- Job: front wall of a toy robot's tower, and its face. It must read as a face across a table, with two stick-on eyes, 18 and 20 mm across, and a mouth.
- Datum: the floor, on the robot's centre line.
- Below: it stands on a base whose top is 3 mm up.
- Sides: two upright plates, 3 mm thick, centred 11.1 mm left and right. Each has an ear with a slot open at the top, 3.2 mm wide, its floor 28.5 mm up and its hook ending at 31 mm. This part slides down into both. The plates' edges back it up to 41 mm.
- Above: a 3 mm hat with its underside at 93.5 mm, slotted 11.2 by 3.2 mm and pinched to 10.7 mm. It needs a stop to sit on.
- Load: 25 N down from the hat when it is pressed in the middle, 67 N when pressed at its front brim.
- Indoors, dry; 200 a year.

A narrow cross does both jobs: an 11 mm stem that fits the hat's slot, and a crossbar 44.6 mm wide that locks into the ears. It is laser-cut from 3 mm MDF, to suit the ears' slots.

Two 3.2 mm notches under the crossbar drop over the side plates, and nibs in each pinch the wood by 0.3 mm. Ledges 1 mm wide on the stem stop the hat at 93.5 mm.

A second bar carries two 20 mm pads at 40 mm centres, the size of the larger eye. The mouth is half an oval, 24.4 mm wide and slanted 11 degrees, cut in the crossbar where there is width for it. There is also a 4 by 3 mm opening at hat level.

The mouth is the weak place, since the load passes round it. So the crossbar's top is at 43 mm, 2 mm above the plates' edges, which leaves 4.8 mm of wood over the mouth's high corner. That sees about 4 MPa at 25 N and about 10 MPa at 67 N, a third of MDF's limit of about 31 MPa. A top level with the plates' edges, at 41 mm, would leave only 2.8 mm. That would see about 12 MPa at 25 N, but about 31 MPa at 67 N: no margin, and pressing on the front brim could crack it.

The part in build123d (millimetres):

```python
"""Face plate, drawn lying flat with its front up: Y is the height above the floor, and X = 0 is the robot's centre line."""

import math
from build123d import *

SHEET = 3
PLAY = 0.2  # of every slot and socket round what enters it
NIB_R, CRUSH = 1, 0.15  # nibs stand this far into each side of a tongue: 0.3 of grip, 0.1 with both parts 0.1 off size
NIB_BACK = NIB_R - CRUSH
LEAD_IN = 0.4  # chamfer on the stem's top and the notches' mouths
BOX_WIDTH = 18.8
POCKET_WIDTH = BOX_WIDTH + 2 * PLAY
STEM_WIDTH, STEM_TOP = 11, 101
BAR_WIDTH, BAR_LOW, BAR_TOP = 44.6, 26.5, 43  # the top leaves 4.8 of wood over the mouth's high corner
LAP_HEIGHT = 28.5  # where the notches of the cross-laps meet
LEDGE_OUT, LEDGE_HIGH = 1, 1.4  # on both sides of the stem, under the hat; they take the push on the hat
SIDE_AT = POCKET_WIDTH / 2 + SHEET / 2
EYE_PITCH, EYE_HEIGHT, PAD_D = 40, 78.5, 20
EYE_BAR_LOW, EYE_BAR_TOP = 71.3, 81.3
MOUTH_AT, MOUTH_WIDTH, MOUTH_DEPTH, MOUTH_CORNER, MOUTH_SLANT = (0.6, 35.9), 24.4, 5.7, 3.6, 11
KEYHOLE_WIDTH, KEYHOLE_HIGH, KEYHOLE_SHOWS = 4, 3, 0.6
HAT_TOP = 96.5
STANDING = (Align.CENTER, Align.MIN)


def polar(radius, degrees):
    return radius * math.cos(math.radians(degrees)), radius * math.sin(math.radians(degrees))


def oval(length, width, end_radius):
    """A four-centre oval: two end arcs and two flank arcs, all tangent."""
    a, b = length / 2, width / 2
    end_centre = a - end_radius
    flank_radius = (end_centre**2 + b**2 - end_radius**2) / (2 * (b - end_radius))
    x, y = polar(end_radius, math.degrees(math.atan2(flank_radius - b, end_centre)))
    x += end_centre
    with BuildSketch() as shape:
        with BuildLine():
            for s in (1, -1):
                ThreePointArc((s * x, -y), (s * a, 0), (s * x, y))
                ThreePointArc((x, s * y), (0, s * b), (-x, s * y))
        make_face()
    return shape.sketch


def cross():
    """Stem and notched crossbar."""
    stem, bar = STEM_WIDTH / 2, BAR_WIDTH / 2
    near, far, seat = SIDE_AT - (SHEET + PLAY) / 2, SIDE_AT + (SHEET + PLAY) / 2, HAT_TOP - SHEET
    with BuildSketch() as shape:
        with BuildLine():
            Polyline(
                (0, SHEET), (stem, SHEET), (stem, BAR_LOW),
                (near - LEAD_IN, BAR_LOW), (near, BAR_LOW + LEAD_IN), (near, LAP_HEIGHT),
                (far, LAP_HEIGHT), (far, BAR_LOW + LEAD_IN), (far + LEAD_IN, BAR_LOW),
                (bar, BAR_LOW), (bar, BAR_TOP), (stem, BAR_TOP),
                (stem, seat - LEDGE_HIGH), (stem + LEDGE_OUT, seat), (stem, seat),
                (stem, STEM_TOP - LEAD_IN), (stem - LEAD_IN, STEM_TOP), (0, STEM_TOP),
            )
            mirror(about=Plane.YZ)
        make_face()
        # Two nibs in each notch grip the side plate
        with Locations((0, (BAR_LOW + LEAD_IN + LAP_HEIGHT) / 2)), GridLocations(2 * SIDE_AT, 0, 2, 1), GridLocations(SHEET + 2 * NIB_BACK, 0, 2, 1):
            Circle(NIB_R)
    return shape.sketch


outline, lips = cross(), oval(MOUTH_WIDTH, 2 * MOUTH_DEPTH, MOUTH_CORNER)
with BuildSketch() as mouth:
    add(lips)
    Rectangle(2 * MOUTH_WIDTH, MOUTH_WIDTH, align=STANDING, mode=Mode.SUBTRACT)
with BuildPart() as plate:
    with BuildSketch():
        add(outline)
        with Locations((0, EYE_BAR_LOW)):
            Rectangle(EYE_PITCH, EYE_BAR_TOP - EYE_BAR_LOW, align=STANDING)
        with Locations((-EYE_PITCH / 2, EYE_HEIGHT), (EYE_PITCH / 2, EYE_HEIGHT)):
            Circle(PAD_D / 2)
        with Locations(MOUTH_AT):
            add(mouth.sketch, rotation=MOUTH_SLANT, mode=Mode.SUBTRACT)
        with Locations((0, HAT_TOP + KEYHOLE_SHOWS - KEYHOLE_HIGH / 2)):
            Rectangle(KEYHOLE_WIDTH, KEYHOLE_HIGH, mode=Mode.SUBTRACT)
    extrude(amount=SHEET, dir=(0, 0, 1))

result = plate.part
```
